In a wafer loader, a vertical ball screw axis raises a small robot arm by 200 mm at 200 mm/s, and one bracket joins the two. Take the arm's vertical axis and the underside of its shoulder servo as datum. The servo is 80 mm across, with three M4 threads on a 64 mm circle, the first at right angles to the reach from the axis's carriage, and a 14 mm hollow shaft for a vacuum tube that arrives from the side. The carriage's upright face is 57 mm behind the datum axis; its four M6 threads are ±20 mm across and ±25 mm up and down from a point 280 mm below the datum. The arm weighs 3 kg and, stretched out, adds 5 N m. Clean room, 120 a year.

The arm's tip droops with every bit of bend here, so I design for stiffness. The bracket is one piece of aluminium, milled from both sides, with no joint that could slip.

It has a 12 mm head plate under the servo, a 12 mm leg on the carriage and a 10 mm web between them, tapering to the leg's foot. The total moment is 5 + 3 × 9.81 × 0.057 = 6.7 N m. On the leg alone, less its screw holes, that is about 4 MPa, so strength is no issue.

Pockets beside the web are open at two sides, with 9 mm corners for a stout cutter. Three recesses thin the head to 4.5 mm under the M4 screws, so that 12 mm screws get 7.5 mm of thread. The tube enters by a 20 mm eye in the web and turns up a 14 mm hole into the shaft.

CAD program (OpenSCAD, mm):

```openscad
// Wafer lift bracket.

$fn = 96;
eps = 0.01;

CLEAR_4 = 4.5;
CLEAR_6 = 6.6;

BRACKET_THICK = 12;
SERVO = 80;
SERVO_BORE = 14;
CASE_BOLTS = ring(64, 3);
UNDER_HEAD = 4.5;
CARRIAGE = 80;
CARRIAGE_BOLTS = corners(25, 20);
BRACKET_WEB = 10;
BRACKET_ROOT = 9;
BRACKET_NOSE = 40;
WEB_EYE = 20;
WEB_EYE_Z = -24;
HEAD_RECESS = 16;
RECESS_CORNER = 4;
WAFER_OVERHANG = 57;
WAFER_DROP = 280;

function corners(u, v) = [for (a = [-u, u], b = [-v, v]) [a, b]];

function ring(diameter, count) =
    [for (k = [0 : count - 1]) diameter / 2 * [cos(360 * k / count), sin(360 * k / count)]];

// Extrudes a profile drawn in y and z over a span in x.
module along_x(x) {
    translate([x[0], 0, 0])
        rotate([90, 0, 90])
            linear_extrude(x[1] - x[0])
                children();
}

module pocket(y, z, x, radius) {
    along_x(x)
        offset(r = radius)
            offset(delta = -radius)
                translate([y[0], z[0]])
                    square([y[1] - y[0], z[1] - z[0]]);
}

module bracket_outline(overhang, drop) {
    foot = -drop - CARRIAGE / 2;
    tip = SERVO / 2;
    polygon([
        [-overhang, 0],
        [-overhang, foot],
        [BRACKET_THICK - overhang, foot],
        [tip, -BRACKET_NOSE],
        [tip, 0]
    ]);
}

// The room beside the web, open on two sides.
module bracket_bay(overhang, drop, side) {
    pocket(
        [BRACKET_THICK - overhang, SERVO / 2 + 2 * BRACKET_ROOT],
        [-drop - CARRIAGE / 2 - 2 * BRACKET_ROOT, -BRACKET_THICK],
        side,
        BRACKET_ROOT
    );
}

// Rooms for the heads of the servo's screws, open to the nearer side.
module head_recesses() {
    heights = [-BRACKET_THICK - 2 * RECESS_CORNER, -UNDER_HEAD];
    for (p = CASE_BOLTS)
        pocket(
            [p[1] - HEAD_RECESS / 2, p[1] + HEAD_RECESS / 2],
            heights,
            p[0] > 0 ? [p[0] - 5, SERVO / 2 + eps] : [-SERVO / 2 - eps, p[0] + 5],
            RECESS_CORNER
        );
}

module bracket(overhang, drop) {
    difference() {
        along_x([-SERVO / 2, SERVO / 2])
            bracket_outline(overhang, drop);

        for (side = [[-SERVO / 2 - eps, -BRACKET_WEB / 2], [BRACKET_WEB / 2, SERVO / 2 + eps]])
            bracket_bay(overhang, drop, side);

        head_recesses();

        for (p = CASE_BOLTS)
            translate([p[0], p[1], -BRACKET_THICK])
                cylinder(d = CLEAR_4, h = BRACKET_THICK + eps);

        for (p = CARRIAGE_BOLTS)
            translate([p[1], -overhang - eps, p[0] - drop])
                rotate([-90, 0, 0])
                    cylinder(d = CLEAR_6, h = BRACKET_THICK + 2 * eps);

        translate([0, 0, WEB_EYE_Z])
            rotate([0, 90, 0])
                cylinder(d = WEB_EYE, h = BRACKET_WEB + 2 * eps, center = true);

        translate([0, 0, WEB_EYE_Z])
            cylinder(d = SERVO_BORE, h = -WEB_EYE_Z + eps);
    }
}

bracket(WAFER_OVERHANG, WAFER_DROP);
```
